A rover for dusty ground needs one floor a year for about 6 kg of electronics, including a 4.3 kg battery. It rests on 25.4 mm slotted rails with M5 nuts: cross rails at x −28 and 377.3, side rails at y ±252.3 (mm; x rearward from a line 240 mm behind the frame's front end, y to the right from the rover's middle), within x −45 to 390 and y ±265, and clear of rear brackets that cover x 307–365 beyond y ±241 and y ±182–240 beyond x 366. M4 screws from below hold units at (235,115), (315,185), (302,−212), (342,−212), (105,−195±18), (35,−125±16), (70,175±27), (188,130±12), (115,175±8), (160,20±8) and (158,78±8); M4 tee nuts with 5.4 mm barrels go at (267±83.5,−19±66), M3 board posts at (62±45,20±70) and (107,20), M5 lead clips at (−28,−1) and (−28,42).

The floor carries many small loads and one heavy one, and it lies under live terminals. Plywood insulates, is light and costs little. At 6 mm, a strip as wide as the 216 mm battery sags about 2 mm across the 405 mm between cross rails, even with all 42 N in the middle.

A laser cuts the outline and most holes in one go, which suits a plate with 35 holes. The smallest are drilled.

Six M5 screws hold it: two in each cross rail at y ±150 and one in each side rail at x 200. The sides stay 3 mm inside the frame. The rear corners are stepped, which leaves about 4 mm round the brackets. Corners of the outline are rounded to 4 mm, and each long side has a shallow notch at x 157.

Tee nuts take the battery's screws from above, so nobody has to reach under the rover to change it.

The part in build123d (millimetres):

```python
"""Floor. Lies on the bottom rails, and is notched round the rear brackets."""

from build123d import *

def corners(x, y):
    return [(-x, -y), (x, -y), (x, y), (-x, y)]


PLY = 6
CLEAR = {3: 3.4, 4: 4.5, 5: 5.5, 6: 6.6, 8: 9}
RAIL = 25.4
FRONT = -240
FRAME_LENGTH = 630
FRAME_WIDTH = 530
REAR = FRONT + FRAME_LENGTH
RAIL_Y = (FRAME_WIDTH - RAIL) / 2
REAR_X = REAR - RAIL / 2
MID_X = -28
CROSS_LENGTH = FRAME_WIDTH - 2 * RAIL
BRACKET_LEG = 57
FLOOR_SCREWS = [(x, s * y) for x, y in ((MID_X, 150), (200, RAIL_Y), (REAR_X, 150)) for s in (-1, 1)]
FLOOR_NOTCH, FLOOR_NOTCH_X = (36, 16, 3), 157
FLOOR_CLIP_Y = (-1, 42)
BAY = {
    "Computer": ((275, 150), (110, 100, 45), [(-40, -35), (40, 35)]),
    "Radio": ((322, -212), (64, 40, 112), [(-20, 0), (20, 0)]),
    "Converter": ((105, -195), (50, 60, 75), [(0, -18), (0, 18)]),
    "Navigation unit": ((35, -125), (40, 50, 16), [(0, -16), (0, 16)]),
    "Contactor": ((70, 175), (48, 68, 58), [(0, -27), (0, 27)]),
    "Main fuse": ((188, 130), (26, 72, 28), [(0, -12), (0, 12)]),
    "Control fuse": ((115, 175), (16, 44, 24), [(0, -8), (0, 8)]),
    "Charge fuse": ((160, 20), (16, 44, 24), [(0, -8), (0, 8)]),
    "Charge diode": ((158, 78), (24, 44, 16), [(0, -8), (0, 8)]),
}
BATTERY = (135, 216, 88)
BATTERY_AT = (267, -19)
STRAP_Y = (-66, 66)
TEE_NUT = (5.4, 5, 15)
STRAP_BOLT = BATTERY[0] / 2 + 16
POWER_BOARD_AT = (62, 20)
POWER_BOARD_HOLES = corners(45, 70) + [(45, 0)]


def holes(points, diameter):
    with Locations(*points):
        Hole(diameter / 2)


def bay_screws():
    return [(x + a, y + b) for (x, y), size, screws in BAY.values() for a, b in screws]


def strap_bolts():
    return [(x, y) for x in (-STRAP_BOLT, STRAP_BOLT) for y in STRAP_Y]


side = [(MID_X - RAIL / 2, FRAME_WIDTH / 2 - 3), (REAR - RAIL - BRACKET_LEG - 4, FRAME_WIDTH / 2 - 3), (REAR - RAIL - BRACKET_LEG - 4, CROSS_LENGTH / 2 - 2),
        (REAR - RAIL - 2, CROSS_LENGTH / 2 - 2), (REAR - RAIL - 2, CROSS_LENGTH / 2 - BRACKET_LEG - 4), (REAR, CROSS_LENGTH / 2 - BRACKET_LEG - 4)]
with BuildPart() as part:
    with BuildSketch() as sketch:
        Polygon(*((x, -y) for x, y in side), *side[::-1], align=None)
        fillet(sketch.vertices(), 4)
        with Locations(*((FLOOR_NOTCH_X, s * side[0][1]) for s in (-1, 1))):
            RectangleRounded(*FLOOR_NOTCH, mode=Mode.SUBTRACT)
    extrude(amount=PLY)
    holes(FLOOR_SCREWS + [(MID_X, y) for y in FLOOR_CLIP_Y], CLEAR[5])
    holes(bay_screws(), CLEAR[4])
    holes([(BATTERY_AT[0] + x, BATTERY_AT[1] + y) for x, y in strap_bolts()], TEE_NUT[0])
    holes([(POWER_BOARD_AT[0] + x, POWER_BOARD_AT[1] + y) for x, y in POWER_BOARD_HOLES], CLEAR[3])

result = part.part
```
